One of two equal plates that form the root of a grab's tine, between its pivot and the top of its arch. Datum: the pivot; x outward, y up, tine open.

- Hub, 160 mm outside, at (0, 0). Rod boss, 100 mm outside, at (185, 315).
- Below: a 390 x 20 mm shell. Its upper face passes 108 mm under the pivot at 36°, then follows a 465 mm radius about (830, -105).
- Above: a 170 x 20 mm back plate, starting at x = 275 and rising at 22°, then on a 662 mm radius about (785, -105).
- The leg's plate takes over at x = 745.
- The ram's end starts 80 mm from the rod boss's centre, reaches 85 mm to each side of the ram's axis, and swings from 110° to 182°.
- A stop meets the tine at x = -30, y = 112 to 162.
- Load on the pair: 368 kN from the ram, and 198 kN m at x = 745.
- 144 a year.

Shell and back set the long edges, so the real choices are the thickness and the outline round the two bores.

With shell and back, two 25 mm plates give about 165 x 10⁶ mm⁴ at the joint. The plates' upper edge lies 125 mm from the neutral axis, so it sees 198 x 10⁶ x 125 / 165 x 10⁶ = 150 MPa. S355 carries this and welds readily. The 0.15 mm against the rolled plates is only the drawn gap: a laser-cut edge 25 mm thick and a rolled plate can each stray by more. Tight spots, also round the hub and the rod boss, are therefore ground at fit-up, and gaps of up to 1 mm are left to the welds.

Round the rod boss the plate ends on a 67 mm radius, 13 mm clear of the ram's end. Below it the edge draws in to a waist, so that the ram can swing down to 182°. An upright edge at x = -30 meets the stop directly, in the plane of the plate. Round the hub 27.5 mm of plate remains, bounded by the same 108 mm distance as the shell, so the edge runs on smoothly.

The part in build123d (millimetres):

```python
"""Root side."""

import math
from build123d import *

def sin(degrees):
    return math.sin(math.radians(degrees))


def cos(degrees):
    return math.cos(math.radians(degrees))


def polar(radius, degrees):
    return Vector(radius * cos(degrees), radius * sin(degrees))


PIVOT_R, PIVOT_Z = 440, 900
ROD_PIN_R, ROD_PIN_Z = 625, 1215
FIT_UP = 0.15  # between welded plates that follow a cut or rolled edge
SHELL_T = 20
ARCH, ARCH_R, ROOT_SLOPE = Vector(830, -105), 445, 36
BACK = Vector(785, -105)
BACK_R = 662
BACK_SLOPE = 22
BACK_START = 275
SIDE_SEAM = 745
SIDE_T = 25
TINE_EAR_R, TINE_WAIST = 67, (Vector(118, 235), Vector(86, 195))
HEEL = Vector(-30, 162)
HUB_D = 160
ROD_BOSS_D = 100
LEVER = Vector(ROD_PIN_R - PIVOT_R, ROD_PIN_Z - PIVOT_Z)
ALONG, ABOVE = polar(1, ROOT_SLOPE), polar(1, ROOT_SLOPE + 90)  # along the shell's root, and off its face
ROOT_RUN, ROOT_DROP = ARCH.dot(ALONG), -ARCH.dot(ABOVE) - ARCH_R
SEAT_H = SHELL_T + FIT_UP  # where this plate stands, above the shell's lower face
SEAT_R, UNDER_BACK_R = ARCH_R + SEAT_H, BACK_R - FIT_UP
ROOT_R = ROOT_DROP - SEAT_H


def plate(sketch, thickness):
    """A flat piece of that outline."""
    with BuildPart() as part:
        extrude(sketch, thickness, dir=(0, 0, 1))
    return part.part


def on_shell(run, height=0):
    """A point of the tine: so far along the shell's root from the pivot, and so high above its face."""
    return ALONG * run + ABOVE * (height - ROOT_DROP)


def on_arc(centre, radius, x):
    """The point above the centre of an arc, at that x."""
    return Vector(x, centre.Y + math.sqrt(radius**2 - (x - centre.X) ** 2))


def meet(point, angle, other, other_angle):
    """Where two lines cross."""
    a, b = polar(1, angle), polar(1, other_angle)
    return point + a * ((other - point).cross(b).Z / a.cross(b).Z)


BACK_CREST = BACK + polar(UNDER_BACK_R, 90 + BACK_SLOPE)
BACK_FOOT = meet(BACK_CREST, BACK_SLOPE, Vector(BACK_START, 0), 90)


def root_face(ear_end, *edges):
    """The outline round the hub and the rod pin, closed by the edges given."""
    under_heel, ear_start = Vector(HEEL.X, math.sqrt(ROOT_R**2 - HEEL.X**2)), LEVER - Vector(TINE_EAR_R, 0)
    with BuildSketch() as sketch:
        with BuildLine():
            ThreePointArc(on_shell(0, SEAT_H), (-ROOT_R, 0), under_heel)
            Polyline(under_heel, HEEL, *reversed(TINE_WAIST), ear_start)
            RadiusArc(ear_start, ear_end, TINE_EAR_R)
            add(list(edges))
        make_face()
        Circle(HUB_D / 2 + FIT_UP, mode=Mode.SUBTRACT)
        with Locations(LEVER):
            Circle(ROD_BOSS_D / 2 + FIT_UP, mode=Mode.SUBTRACT)
    return sketch.sketch


ear_end, seam = LEVER + polar(TINE_EAR_R, 90 + BACK_SLOPE), SIDE_SEAM
step = BACK_FOOT - polar(FIT_UP, BACK_SLOPE)
top, low = on_arc(BACK, UNDER_BACK_R, seam), on_arc(ARCH, SEAT_R, seam)
with BuildLine() as edge:
    Polyline(ear_end, meet(ear_end, BACK_SLOPE, step, BACK_SLOPE + 90), step, BACK_CREST)
    RadiusArc(BACK_CREST, top, UNDER_BACK_R)
    Line(top, low)
    RadiusArc(low, on_shell(ROOT_RUN, SEAT_H), -SEAT_R)
    Line(on_shell(ROOT_RUN, SEAT_H), on_shell(0, SEAT_H))

result = plate(root_face(ear_end, *edge.edges()), SIDE_T)
```
